- Keeps a small ball bearing from creeping out of its seat toward the gear motor behind it.
- Datum: the motor's mounting face. A pilot on it, 22 mm across, stands 2.5 mm high.
- The bearing, 10 x 22 x 6 mm, begins 10 mm from that face. A shoulder holds its far side.
- Between them the housing's bore narrows from 22.4 to 22.2 mm, and in the last 0.5 mm to the bearing's seat, 21.96 mm across.
- A 10 mm shaft turns through the middle at 140 rpm; the bearing's inner ring is about 14 mm across.
- At 3 m depth, water pressure on the shaft's end pushes it inward with 2.4 N.
- Dry, inside a sealed box. 40,000 a year.

There are 7.5 mm between pilot and bearing. The spacer is 7.3 mm long, so the motor always seats on its own face and the bearing can move by 0.2 mm at most.

With only 2.4 N to carry, a plain ring is enough. It is 21.65 mm across at one end, drafted to 21.8 mm at the other, and slides into the bore. Its 18 mm hole leaves a wall of about 1.8 mm, which presses near the bearing's rim and stays well away from the inner ring and the shaft.

Acetal moulds to a steady length, and the ring comes out of the mould finished. One side has a flat, 10.2 mm from the axis, where the wall is only 1.1 to 1.3 mm. The gate sits there, and its scar can't touch the bore.

The part in build123d (millimetres):

```python
"""Bearing spacer. Z = 0 is its end at the motor's pilot, 2.5 mm from the motor's mounting face; Z points to the bearing."""

import math
from build123d import *

DRAFT = 0.7
SCAR_ROOM = 0.8  # room for the scar of the spacer's own gate
COLLAR_Y = 134
SEAL_D = 22
SEAL_WIDTH = 7
NOSE_END = 166


def lean(height, angle=DRAFT):
    return abs(height) * math.tan(math.radians(angle))


def pin(d, z0, z1):
    """A plain cylinder along Z."""
    return Solid.make_cylinder(d / 2, abs(z1 - z0), Plane.XY.offset(min(z0, z1)))


def post(d, root, tip, angle=DRAFT):
    """A drafted boss or cored hole along Z, d across at its tip."""
    return Solid.make_cone(d / 2 + lean(tip - root, angle), d / 2, abs(tip - root), Plane((0, 0, root), x_dir=(1, 0, 0), z_dir=(0, 0, tip - root)))


def oblong(size, r, z, grow=0.0):
    wire = Wire.make_rect(size[0] + 2 * grow, size[1] + 2 * grow, Plane.XY.offset(z))
    return wire.fillet_2d(r + grow, wire.vertices()) if r else wire


def slab(size, r, root, tip, angle=DRAFT, grow=0.0):
    """A drafted rib, block or pocket along Z, of that size and corner radius at its tip."""
    return Solid.make_loft([oblong(size, r, root, grow + lean(tip - root, angle)), oblong(size, r, tip, grow)], True)


def flatted(d, flat, root, tip, angle=0.0):
    """A shaft or bore along Z with a flat at that distance from its axis, toward +X."""
    return (post(d, root, tip, angle) if angle else pin(d, root, tip)) & Pos(flat - d, 0) * slab((2 * d, 2 * d), 0, root, tip, angle)


BEARING_WIDTH = 6
BEARING_Y = NOSE_END - 2 * SEAL_WIDTH - 2 - BEARING_WIDTH

# Backed by the motor's pilot, it keeps the bearing's outer ring in its seat
length = BEARING_Y - COLLAR_Y - 2.7
with BuildPart() as spacer:
    add(flatted(SEAL_D - 0.35, SEAL_D / 2 - SCAR_ROOM, 0, length, DRAFT))  # the flat takes the gate's scar
    add(post(SEAL_D - 4, length, 0), mode=Mode.SUBTRACT)

result = spacer.part
```
